- This arm carries one rotor of a folding quadcopter. It swings 116.5° forward by hand, to lie under the front arm.
- Datum: hinge axis and the arm's underside.
- Hinge: a 5 mm post between two faces 14.0 mm apart.
- Motor: 22 mm base, 23 mm spinning bell, 110.3 mm out, four M2 screws on a 12 mm circle. Motor and hub stand 20.7 mm above their seat; when folded, they lie under the front arm's hinge lug, which is 25.8 mm above the datum.
- Catch: a wedge 3.7 mm long, 2.7 to 5.3 mm wide, 5.6 mm from the axis and 15° off the centreline, under a spring 3.6 mm wide and 8 mm long.
- Leads to the body: three of 1.1 mm, two of 0.7 mm; bend radius at least 4 mm when folded.
- Lamp lens, 51.5 × 4 mm, in the rearward side, centred 51 mm out.
- A separate cover closes the underside, with 1.7 mm screws 17 and 88.3 mm out.
- Loads: 2.6 N lift, 33 mN m drag, knocks in crashes.
- 100,000 a year.

Knocks matter more than lift here, so the arm is moulded in PC-ABS, which is tougher than plain ABS. It is a channel 12 mm wide and 13.6 mm high, open below, so the leads and lamp are laid in and the part draws straight off its core.

The root is cut away 8.8 mm high on the folding side, which gives the leads their bend radius. That is the weakest section: 2.6 N × 100 mm over about 55 mm³ is 5 MPa. A web from the wedge's pocket to the first screw boss makes up for some of the lost wall.

An open channel twists easily. Eight diagonal ribs, 0.8 mm thick, zigzag under the roof and stay above the leads.

The motor seat is 3.8 mm up, on a 2 mm floor. With 20.7 mm of motor and hub, the stack ends at 24.5 mm and passes the front arm's lug by 1.3 mm. A seat at 4.8 mm would leave 0.3 mm, which is too little. The catch's spring pushes the arm up by the 0.2 mm that it has in its hinge, and a root that is out of square by 0.05 mm over its 14 mm lifts the motor by another 0.4 mm: the hub would then strike the lug by 0.3 mm. From the lower seat, the hub clears by 0.7 mm in the same case. The motor's screw heads end 0.2 mm above the datum, within the cover's thickness, so the cover has a hollow there, 16.4 mm wide for the 16 mm across the heads. The play in the bore, 0.16 mm at the bottom and 0.4 mm at the top, still lets a hand lift the motor by 2.4 mm, enough to touch the lug, so the folding needs a test.

CAD program (CadQuery, mm):

```python
"""Rear left arm."""

import math
import cadquery as cq

WALL, DRAFT, LOW_DRAFT, PIN_DRAFT = 1.2, 1.0, 0.6, 0.7
ST17 = dict(pilot=1.35, boss=3.8)
M2_CLEAR = 2.3
ARM_W = 12
ARM_H = 13.6
ROOT_R = 7.3
POD_R = 12.4
POD_DECK = 2
REAR = dict(length=110.3, pod=3.8)  # the motor's seat, pod, is so low that the folded hub passes the front arm's lug
POST_D = 5
SLEEVE_D = 7.2
WINDOW_X = 10.5
WINDOW_H = 8.8
DETENT_PLAY = 0.08
DETENT_R = 5.6
DETENT_ANGLE = -15
WEDGE_L = 3.7
WEDGE_W = 4
ARM_WEDGE_SEAT = 4
PIP_D, PIP_H = 2.25, 1.5  # the spring is pushed onto a pip at each end, which keeps it and the wedge in a loose arm
SPRING_FITTED = 8
RIB_T, RIB_PITCH, RIB_LOW, RIB_HIGH = 0.8, 9.6, 5.8, 8.6  # the arms' diagonal ribs
LENS_AT, LENS_L, LENS_H = 51, 52, 4
COVER_BOSS_Y = -1.9
COVER_SEAT = 2.7
MOTOR_PCD = 12


def tan(degrees):
    return math.tan(math.radians(degrees))


def rect(x0, x1, y0, y1):
    return [(x0, y0, 0), (x1, y0, 0), (x1, y1, 0), (x0, y1, 0)]


def outline(plan, z=0.0, inset=0.0):
    """The wire of an anticlockwise plan with rounded corners, drawn in by inset."""
    points, runs = [cq.Vector(x, y, z) for x, y, _ in plan], []
    for k, p in enumerate(points):
        a, b = (p - points[k - 1]).normalized(), (points[(k + 1) % len(plan)] - p).normalized()
        turn = math.atan2(a.cross(b).z, a.dot(b))
        inward = cq.Vector(-a.y - b.y, a.x + b.x, 0).normalized()
        p, hand = p + inward * (inset / math.cos(turn / 2)), math.copysign(1, turn)
        r = max(plan[k][2] - hand * inset, 0.2) if plan[k][2] else 0
        reach = r * abs(math.tan(turn / 2))
        runs.append((p - a * reach, p + inward * (hand * r * (1 / math.cos(turn / 2) - 1)), p + b * reach, r))
    edges = []
    for k, (start, middle, end, r) in enumerate(runs):
        if r:
            edges.append(cq.Edge.makeThreePointArc(start, middle, end))
        edges.append(cq.Edge.makeLine(end, runs[(k + 1) % len(runs)][0]))
    return cq.Wire.assembleEdges(edges)


def stack(plan, levels):
    """A ruled loft of one plan through (height, inset) levels."""
    return cq.Workplane(obj=cq.Solid.makeLoft([outline(plan, z, inset) for z, inset in levels], True))


def prism(plan, z0, z1, draft=DRAFT, inset=0.0):
    """The plan extruded from z0 to z1, narrowing by the draft."""
    return stack(plan, [(z0, inset), (z1, inset + (z1 - z0) * tan(draft))])


def cone(x, y, d, z0, z1, draft=DRAFT):
    """A boss or hole of diameter d at z0, narrowing by the draft toward z1."""
    high = z1 - z0
    return cq.Workplane(obj=cq.Solid.makeCone(d / 2, d / 2 - high * tan(draft), high, cq.Vector(x, y, z0), cq.Vector(0, 0, 1)))


length, pod, half = REAR["length"], REAR["pod"], ARM_W / 2
cover_screws = [(17, COVER_BOSS_Y), (length - 22, COVER_BOSS_Y)]

ARM_WEDGE_PLAN = [(DETENT_R + a * WEDGE_L / 2, b * WEDGE_W / 2 * (1 + a * WEDGE_L / 2 / DETENT_R), 0.4) for a, b in ((-1, -1), (1, -1), (1, 1), (-1, 1))]


def arm_room(grow=0.0):
    """The hollow of an arm, open below."""
    side, roof, deck = ARM_W / 2 - WALL + grow, ARM_H - WALL + grow, pod - POD_DECK + grow
    bevel = (
        cq.Workplane("YZ", origin=(ROOT_R, 0, 0))
        .polyline([(-side - 0.1, ARM_H - 3 + grow), (-side + 2, roof + 0.1), (-side - 0.1, ARM_H)])
        .close()
        .extrude(length - ROOT_R)
    )
    return (
        prism(rect(0, length - 5, -side, side), -0.5, roof)
        .cut(bevel)
        .cut(cone(length, 0, 2 * (POD_R + WALL - 0.3 - grow), deck, ARM_H, -DRAFT))
        .union(cone(0, 0, 2 * (ROOT_R - WALL + grow), -0.5, roof))
        .union(cone(length, 0, 2 * (POD_R - WALL + grow), -0.5, deck))
    )


def arm_ribs():
    """A zigzag under the roof, which stiffens the open section against twist; the leads run below it."""
    reach = ARM_W / 2 - WALL + 0.5
    rib = prism(rect(-1.5 * reach, 1.5 * reach, -RIB_T / 2, RIB_T / 2), RIB_LOW - 0.1, ARM_H, -0.55)
    ribs = cq.Workplane("XY")
    for k in range(int((length - 33) / RIB_PITCH)):
        diagonal = rib.rotate((0, 0, 0), (0, 0, 1), 45 * (-1) ** k)
        ribs = ribs.union(diagonal.translate((ROOT_R + 2 + (k + 0.5) * RIB_PITCH, 0, 0)))
    below = (
        cq.Workplane("XZ")
        .polyline([(0, 0), (length, 0), (length, RIB_HIGH), (length - 28, RIB_HIGH), (length - 37, RIB_LOW), (30, RIB_LOW), (21, RIB_HIGH), (0, RIB_HIGH)])
        .close()
        .extrude(ARM_W, both=True)
    )
    return ribs.cut(below).intersect(arm_room(0.4))


collar, cuff = (24, 38), length - 26
arm = (
    prism(rect(0, length - 5, -half, half), 0, ARM_H)
    .union(prism(rect(cuff, length - 5, -half - 0.35, half + 0.35), 0, ARM_H))
    .union(prism(rect(*collar, 0, half + 0.4), 0, ARM_H))
)

# the collar runs over the top, which steps up on a slant toward the motor; the front edge has a small bevel
step = [(cuff + 5, -half + 0.2, 0), (length - 5, -half + 0.2, 0), (length - 5, half - 0.2, 0), (cuff + 0.5, half - 0.2, 0)]
front_bevel = (
    cq.Workplane("YZ", origin=(collar[0], 0, 0))
    .polyline([(half + 1, ARM_H - 2.1), (half - 2.2, ARM_H + 1.1), (half + 1, ARM_H + 1.1)])
    .close()
    .extrude(length - 5 - collar[0])
)
arm = (
    arm.union(stack(rect(collar[0] + 0.25, collar[1] - 0.25, -half + 1.2, half + 0.1), [(ARM_H - 0.1, 0), (ARM_H + 0.4, 0.4)]))
    .union(stack(step, [(ARM_H - 0.1, 0), (ARM_H + 1, 0.9)]))
    .cut(front_bevel)
)

# the bevel along the upper edge runs out on a slant at the cuff
start = ROOT_R + 2
ends = [
    cq.Wire.makePolygon([cq.Vector(a, -half - 1, ARM_H - 2.6), cq.Vector(b, -half + 2.9, ARM_H + 0.6), cq.Vector(a, -half - 1, ARM_H + 0.6)], close=True)
    for a, b in ((start - 1, start + 0.6), (cuff + 1, cuff - 3))
]
arm = arm.cut(cq.Workplane(obj=cq.Solid.makeLoft(ends, True)))

arm = (
    arm.cut(cone(length, 0, 2 * POD_R - 0.8, pod, ARM_H + 2, -DRAFT))
    .union(cone(0, 0, 2 * ROOT_R, 0, ARM_H))
    .union(cone(length, 0, 2 * POD_R, 0, pod))
    .cut(arm_room())
)

# the notch for the lens, the window in the barrel and the slot under the motor
wall = half - WALL / 2  # its end is rounded
window = [(-9, 1.1, 0), (WINDOW_X + 1, 1.1, 0), (WINDOW_X + 1, wall - 1.2, 0), (WINDOW_X - 0.2, wall, 0.6), (WINDOW_X + 1, wall + 1.2, 0), (WINDOW_X + 1, 9, 0), (-9, 9, 0)]
arm = (
    arm.cut(prism(rect(LENS_AT - LENS_L / 2, LENS_AT + LENS_L / 2, -half - 1, -half + 2), -0.1, LENS_H, 3))
    .cut(prism(window, -0.1, WINDOW_H, 3))
    .cut(prism(rect(length - 15.5, length - 6.5, -2, 2), 0, pod + 0.6, 2))
    .union(arm_ribs())
)

# pivot sleeve and detent pocket; a web from the pocket to the first boss makes up for the window
floor = ARM_WEDGE_SEAT + SPRING_FITTED
pocket = (
    prism(ARM_WEDGE_PLAN, 0, ARM_H - WALL + 0.1, -LOW_DRAFT, -1.2)
    .rotate((0, 0, 0), (0, 0, 1), DETENT_ANGLE)
    .union(prism(rect(DETENT_R, cover_screws[0][0], COVER_BOSS_Y - 0.5, COVER_BOSS_Y + 0.5), COVER_SEAT + 0.1, ARM_H - WALL + 0.1, -LOW_DRAFT))
    .intersect(arm_room(0.4))
)
post = (
    cq.Workplane("XZ")
    .polyline([(0, 0), (POST_D / 2 + 0.35, 0), (POST_D / 2 + 0.08, 0.3), (POST_D / 2 + 0.2, ARM_H - 0.4), (POST_D / 2 + 0.6, ARM_H), (0, ARM_H)])
    .close()
    .revolve(360, (0, 0), (0, 1))
)
wedge = stack(ARM_WEDGE_PLAN, [(0, -DETENT_PLAY - 0.25), (0.3, -DETENT_PLAY), (floor, 0.03)])
pip = (
    cq.Workplane("XZ", origin=(DETENT_R, 0, floor))
    .polyline([(0, 0.1), (PIP_D / 2, 0.1), (PIP_D / 2 - 0.02, 0.4 - PIP_H), (PIP_D / 2 - 0.3, -PIP_H), (0, -PIP_H)])
    .close()
    .revolve(360, (0, 0), (0, 1))
)
arm = (
    arm.union(cone(0, 0, SLEEVE_D, 0, ARM_H - 0.5, -LOW_DRAFT))
    .union(pocket)
    .cut(post)
    .cut(wedge.rotate((0, 0, 0), (0, 0, 1), DETENT_ANGLE))
    .union(pip.rotate((0, 0, 0), (0, 0, 1), DETENT_ANGLE))
)

# motor seat and the cover's bosses
seat = cq.Workplane("XY", origin=(length, 0, pod - POD_DECK - 0.1))
arm = (
    arm.cut(seat.polarArray(MOTOR_PCD / 2, 45, 360, 4).circle(M2_CLEAR / 2).extrude(POD_DECK + 0.2))
    .cut(seat.circle(5 / 2).extrude(POD_DECK + 0.2))
)
top = ARM_H - WALL + 0.1
for x, y in cover_screws:
    arm = (
        arm.union(cone(x, y, ST17["boss"], COVER_SEAT, top, -LOW_DRAFT))
        .union(prism(rect(x - 0.5, x + 0.5, -half + 1.1, y), COVER_SEAT, top - 0.05, -LOW_DRAFT))
        .cut(cone(x, y, ST17["pilot"] + 5.6 * tan(PIN_DRAFT), COVER_SEAT, COVER_SEAT + 5.6, PIN_DRAFT))
    )

result = arm.mirror("XZ")
```
